A welding torch hangs on an upright mast that is moved by a knob, a pinion and a rack. This plate holds the pinion's only bearing and the two brakes that keep the mast from creeping.

Sizes are from the mast's centre line, to the right, and from the pinion's height:

- Pinion axis at 11 mm. Its bush is 16 mm outside and 11 mm long in the plate.
- Mounting post centred at 46 mm, 20 mm wide and 60 mm high, with 6.6 mm holes 22 mm up and down.
- The rack's solid back lies from −10 to 0 mm, and its face is 8 mm behind the plate.
- Brakes: two spring plungers with M16 × 2 bodies 32 mm long and 6 mm pins. Each presses on the rack's face with up to 98 N.
- A lock knob's 24 mm hub bears on the plate's front, round the pinion's shaft.
- A flat guard lies on the top edge, with 4.5 mm holes at 14 and 32 mm.
- 40 a year.

The plate hangs from a post on one side, while the plungers push on the other. I put them at −5 mm, so their pins run on the rack's solid back, and 26 mm above and below the pinion, clear of the lock knob's hub.

Together they push with up to 196 N, 41 mm beyond the post's edge: 8 N m. On an 80 × 12 mm section that is only 4 MPa. The thickness comes from the threads instead: 12 mm gives each M16 plunger six turns and houses the 11 mm bush.

The outline is 77 × 80 mm, laser-cut from aluminium. It ends flush with the post on the right and 8 mm beyond the plunger threads on the left. The bush's hole is reamed, because it sets how the pinion meshes. Two M4 threads in the top edge take the guard.

CAD program (CadQuery, mm):

```python
"""Pinion plate."""

import cadquery as cq

PITCH = {3: 0.5, 4: 0.7, 5: 0.8, 6: 1, 8: 1.25, 10: 1.5, 12: 1.75, 16: 2, 24: 3}
CLEAR = {3: 3.4, 4: 4.5, 5: 5.5, 6: 6.6, 8: 9, 10: 11, 12: 13.5, 16: 17.5}


def grid(first, second):
    return [(a, b) for a in first for b in second]


def both(size):
    return -size, size


PLATE = 12
RACK_MODULE = 1
RACK_TEETH = 20
RACK_LINE = 1
RACK_BACK = -10
PINION_X = RACK_LINE + RACK_MODULE * RACK_TEETH / 2
PINION_PLATE_H = 80
PINION_BOLTS, PINION_GUARD_SCREWS = grid([46], both(22)), grid((14, 32), [PLATE / 2])
DRAG_D = 16
DRAG_AT = grid([RACK_BACK / 2], both(26))


def tapped(body, d, depth, plane, points):
    """Blind tapped holes, drilled three pitches deeper than their thread."""
    return (
        body.copyWorkplane(cq.Workplane(plane))
        .pushPoints(points)
        .hole(d, depth)
        .pushPoints(points)
        .hole(round(d - PITCH[d] + 0.01, 1), depth + 3 * PITCH[d])
    )


plate = (
    cq.Workplane("XZ")
    .moveTo((-21 + 56) / 2, 0)
    .rect(56 + 21, PINION_PLATE_H)
    .extrude(-PLATE)
    .edges("|Y")
    .fillet(3)
)
plate = (
    plate.copyWorkplane(cq.Workplane("XZ"))
    .pushPoints(PINION_BOLTS)
    .circle(CLEAR[6] / 2)
    .cutBlind(-PLATE)
    .pushPoints(DRAG_AT)
    .circle(DRAG_D / 2)
    .cutBlind(-PLATE)
    .pushPoints([(PINION_X, 0)])
    .circle(16 / 2)
    .cutBlind(-PLATE)
)
plate = tapped(plate, 4, 9, cq.Plane.XY(origin=(0, 0, PINION_PLATE_H / 2)), PINION_GUARD_SCREWS)

result = plate
```
